- Lengthwise member of the welded frame inside a vending robot's cabinet: two at floor level, two under the roof, 80 a year.
- x is measured from the rail's middle.
- Aluminium posts, 25 mm square, stand at x = ±524.5, with their outer faces at ±537.
- The floor-level rails are carried by cross tubes that meet their inner faces at x = −464, 6 and 476.
- Side panels lie flat against the outer face and are held by M4 screws at x = ±125 and ±375, at mid-height. Panels come off for repair, and the inside can't be reached then.
- Worst load: 690 N midway between two cross tubes, with road shock included.
- Low mass matters, since the cabinet sits high. Damp air, no direct rain.

For low mass and easy welding to the posts I take 6063-T6 square tube, 25 mm to match them, sawn to 1,074 mm so that it ends flush with their outer faces.

Welding softens this alloy, so the wall must cope without its full temper. Midway between supports the load gives 690 N × 470 mm / 4 = 81 N m. With a 3 mm wall that is about 47 MPa, below the roughly 65 MPa that remains beside a weld.

Four holes of 6 mm, countersunk to 7, take flush M4 rivet nuts: the panel lies flat and nobody needs to hold a nut inside. At mid-height they hardly weaken the tube in bending. They are drilled after the frame is welded, so distortion doesn't shift them. The pattern is symmetrical, so one rail fits left, right, top and bottom.

The model, in FreeCAD:

```python
"""Cabinet rail."""

import FreeCAD as App
import Part
from FreeCAD import Vector

Y = Vector(0, 1, 0)
RIVET_NUT = {4: (6, 7, 5.5, 10), 5: (7, 8, 6.5, 12)}  # with a small countersunk head: hole, head, neck and length
SHEET = 2  # all folded panels
TUBE = 25  # both frames
CAB_FRONT = -547
CAB_REAR = 533
FRAME_X = (CAB_FRONT + 2 * SHEET, CAB_REAR - SHEET)
FRAME_WALL = 3
FRAME_L = FRAME_X[1] - FRAME_X[0]
RAIL_HOLES = (-375, -125, 125, 375)


def sunk_holes(shape, d, head, depth, points, way):
    """For countersunk screws and flush rivet nuts."""
    for p in points:
        shape = shape.cut(Part.makeCylinder(d / 2, depth, p, way))
        shape = shape.cut(Part.makeCone(head / 2, d / 2, (head - d) / 2, p, way))
    return shape


def square_bar(size, length):
    return Part.makeBox(length, size, size, Vector(-length / 2, -size / 2, -size / 2))


def tube(size, wall, radius, length):
    outer = square_bar(size, length)
    long_edges = [e for e in outer.Edges if e.Length > size + 1]
    outer = outer.makeFillet(radius, long_edges)
    return outer.cut(square_bar(size - 2 * wall, length))


ALU_TUBE_R = 1
RAIL_NUT_HOLES = [Vector(x, -TUBE / 2, 0) for x in RAIL_HOLES]

rail = tube(TUBE, FRAME_WALL, ALU_TUBE_R, FRAME_L)
rail = sunk_holes(rail, *RIVET_NUT[4][:2], FRAME_WALL, RAIL_NUT_HOLES, Y)

result = rail
Part.show(result)
```
